A humanoid's upper body turns on this part, and both legs hang from it. Heights count from the hip axis, on the waist's vertical axis.

- Waist bearing: crossed rollers, inner ring bore 60 mm, from height 52 to 60 mm; inner shoulder 64 mm. A ring clamps it from above with eight M2.5 screws on a 54 mm circle.
- Waist servo: horn 46 mm across, facing down at 62 mm, with a 2 mm shim under it; eight M3 threads on a 38 mm circle, a 16 mm pilot, and a 3 mm pin 12 mm to the rear. Its screws go in from below.
- Legs: two upright plates, inner faces 14 mm apart, 6 mm thick, tops at 41 mm. Each has M4 holes 37 mm before and behind the axis, at 35 mm.
- Bearing cap screws on an 81 mm circle, starting at 22.5°, must stay reachable from below.
- A cable guide hangs on the rear, 46 mm back, by two M3 screws at ±7 mm, height 44 mm.
- Load: 62 N m sideways, 50 N m in turning.

Five a year.

A wide bearing has to stand on two plates only 14 mm apart. I mill a 64 mm collar with a 59.99 mm spigot, which the bearing slides onto by hand, above a rail 24 mm wide and 92 mm long. At that width the cap's screws pass beside the rail.

Under the rail, two lugs fill the 14 mm between the plates and take M4 screws from both sides. The plates' tops bear against the rail, so on the pressed side the screws are spared.

A 48 mm bore from below leaves a 4 mm floor for the horn's screws. The floor's pilot hole is 17 mm, loose on the 16 mm pilot, so the bearing and not the servo centres the part. The bore leaves the rail joined to the collar by two feet, each about 8 mm long and 24 mm wide. There 62 N m gives roughly 62,000 / 1,540 = 40 MPa. I use 7075 for margin in falls. The guide's M3 threads go into the rail's rear end.

The part in build123d (millimetres):

```python
"""Pelvis block. Carries the waist bearing and takes the waist servo's horn."""

import math
from build123d import *

HIP_X = 81  # middle of a leg
WAIST_RISE = 65  # hip axis to the waist servo's face
CLEAR = {2.5: 2.9, 3: 3.4, 4: 4.5, 5: 5.5}  # ISO 273 medium
PITCH = {2.5: 0.45, 3: 0.5, 4: 0.7, 5: 0.8, 6: 1.0}
LEAD_IN = 0.5
BIG_HORN = 54
BIG_FACE = 51
HORN_D = 46
HORN_PCD = 38
HORN_SCREWS = 8
PILOT_D = 16
INDEX_D = 3
INDEX_R = 12
SLEW = (60, 76, 8)
SLEW_HUB = 64
SLEW_PLAY, NIP = 0.01, 0.2  # both rings slide in by hand, and are clamped; the narrowest bearing (8 - 0.12) still has 0.08 of nip
LID_SCREWS = 8
LID_TAP = 5.5
CLAMP_PCD = 54
CLAMP_PILOT = 1
SHIM_T = 2
HUB_BORE, HUB_FLOOR, HUB_STEP = 48, 4, CLAMP_PILOT + NIP
SLEW_AT = BIG_HORN - BIG_FACE + SHIM_T  # from the servo's face
CHEEK = 6  # thickness of a leg's upright plate
PELVIS_W = HIP_X - BIG_HORN  # waist axis to the horn of a hip servo
HUB_L = 4  # from a leg's upright plate to its hip bearing
PELVIS_OUT = PELVIS_W - SHIM_T - SLEW[2] - HUB_L
PELVIS_IN = PELVIS_OUT - CHEEK
PELVIS_L = 46
PELVIS_TOP = 41
FLANGE_TOP, LUG_IN, LUG_FOOT = 47, 28, 29
GUIDE_X = 7
X, Y, Z = Vector(1, 0, 0), Vector(0, 1, 0), Vector(0, 0, 1)
BOTH = (1, -1)


def ring(diameter, count, start=None):
    first = 180 / count if start is None else start
    return [(diameter / 2 * math.cos(t), diameter / 2 * math.sin(t)) for t in (math.radians(first + 360 * k / count) for k in range(count))]


def on(axis, level, spots):
    """Spots in a plane across an axis as points: (y, z) across X, (x, z) across Y, (x, y) across Z."""
    return [Vector(level, u, v) if axis.X else Vector(u, level, v) if axis.Y else Vector(u, v, level) for u, v in spots]


HORN = ring(HORN_PCD, HORN_SCREWS)
CLAMP = ring(CLAMP_PCD, LID_SCREWS, 0)
PELVIS_LUGS = [(s * (LUG_IN + PELVIS_L) / 2, (LUG_FOOT + PELVIS_TOP) / 2) for s in BOTH]
GUIDE_SCREWS = [(s * GUIDE_X, (PELVIS_TOP + FLANGE_TOP) / 2) for s in BOTH]
CUT = Mode.SUBTRACT
UNDER, OVER = (Align.CENTER, Align.CENTER, Align.MAX), (Align.CENTER, Align.CENTER, Align.MIN)


def outline(*corners):
    """A sketch through corners (u, v, radius)."""
    with BuildSketch() as sketch:
        Polygon(*[c[:2] for c in corners], align=None)
        for u, v, radius in corners:
            if radius:
                fillet(sketch.vertices().sort_by_distance((u, v, 0))[0], radius)
    return sketch.sketch


def oblong(u0, u1, v0, v1, radius=0):
    (u0, u1), (v0, v1) = sorted((u0, u1)), sorted((v0, v1))
    return outline((u0, v0, radius), (u1, v0, radius), (u1, v1, radius), (u0, v1, radius))


def slab(sketch, axis, a, b, mode=Mode.ADD):
    """Extrudes a sketch along an axis from a to b."""
    a, b = sorted((a, b))
    plane = Plane.YZ.offset(a) if axis.X else Plane.XZ.offset(-a) if axis.Y else Plane.XY.offset(a)
    return extrude(plane * sketch, amount=b - a, dir=axis, mode=mode)


def mouths(points, out):
    return Locations(*[Plane(p, z_dir=out).location for p in points])


def drill(points, out, diameter, depth):
    with mouths(points, out):
        Cylinder(diameter / 2, depth, align=UNDER, mode=CUT)


def boss(points, out, diameter, height):
    with mouths(points, out):
        Cylinder(diameter / 2, height, align=OVER)


def tap(points, out, size, depth):
    """A blind thread, and its core hole three pitches deeper."""
    drill(points, out, size, depth)
    drill(points, out, size - PITCH[size], depth + 3 * PITCH[size])


def spigot(point, out, diameter, height):
    """A pilot with its lead-in."""
    boss([point], out, diameter, height - LEAD_IN)
    with mouths([point + out * (height - LEAD_IN)], out):
        Cone(diameter / 2, diameter / 2 - LEAD_IN, LEAD_IN, align=OVER)


def slew_hub(axis, level, collar, index):
    """Collar and spigot for a crossed-roller bearing, from level along axis; the clamp ring screws to the spigot's end, and the floor bolts to a large horn. The bearing centres it, not the horn."""
    end = level + collar + SLEW[2]
    boss([axis * level], axis, SLEW_HUB, collar)
    spigot(axis * (level + collar), axis, SLEW[0] - SLEW_PLAY, SLEW[2] - HUB_STEP)
    boss([axis * (end - HUB_STEP)], axis, HORN_D, HUB_STEP)
    tap(on(axis, end - HUB_STEP, CLAMP), axis, 2.5, LID_TAP)
    drill([axis * (end - HUB_FLOOR)], axis, HUB_BORE, 30)
    drill([axis * end], axis, PILOT_D + 1, HUB_FLOOR)
    drill(on(axis, end, [index]), axis, INDEX_D + 0.1, HUB_FLOOR)
    drill(on(axis, end, HORN), axis, CLEAR[3], HUB_FLOOR)


with BuildPart() as part:
    slab(oblong(1 - PELVIS_OUT, PELVIS_OUT - 1, -PELVIS_L, PELVIS_L, 2), Z, PELVIS_TOP, FLANGE_TOP)  # the screws of the bearing cap pass beside it
    slew_hub(Z, FLANGE_TOP, WAIST_RISE - SLEW_AT - SLEW[2] - FLANGE_TOP, (0, INDEX_R))
    for s in BOTH:
        slab(oblong(-PELVIS_IN, PELVIS_IN, s * LUG_IN, s * PELVIS_L), Z, LUG_FOOT, PELVIS_TOP)
    drill(on(X, PELVIS_IN, PELVIS_LUGS), X, 4, 2 * PELVIS_IN)
    tap(on(Y, PELVIS_L, GUIDE_SCREWS), Y, 3, 8)

result = part.part
```
